- Gripping surface on the first segment of a robot finger, which wraps round flowerpots.
- It is glued into a flat recess in printed resin. The recess is 20.4 mm long and 1 mm deep, or 2 at its root end, open at both sides, and its floor is at least 22 mm wide.
- It must stand proud of the resin round the recess, so that the pot bears on the pad.
- Pressure: up to about 125 N, when the finger closes at full force on a pot against this segment alone.
- Wet soil, plant sap and some oil from the mechanism.
- A worn pad is peeled off and replaced.
- 60 a year.

The pad has to grip when wet and survive a little oil, which points to nitrile rubber. A flat piece of 3 mm sheet is enough: over most of its length 1 mm sits in the recess, and 2 mm stand out to give way against a curved pot.

It is 20 mm long, so 0.2 mm remains at each end for glue and cutting tolerance. The recess ends back the glue up against a push along the finger. Across the finger the recess is open, and the glue alone holds the pad. Its 21 mm width stays inside the floor, so no edge hangs over to be peeled up. On 420 mm² the full 125 N makes 0.3 MPa, which is light for rubber. A pot can drag the pad sideways about as hard as it presses, so the glue may see 0.3 MPa of shear too, which a contact adhesive for rubber carries.

The corners are rounded to 3 mm, because a sharp corner is where a glued pad starts to lift. Laser cutting needs no die, and a change of shape costs nothing.

The part in CadQuery (millimetres):

```python
"""Finger pad."""

import cadquery as cq

PAD_T = 3
PAD = (18, 20, 21)

_, length, width = PAD

result = (
    cq.Workplane("XY")
    .box(length, width, PAD_T, centered=(False, True, False))
    .edges("|Z")
    .fillet(3)
)
```
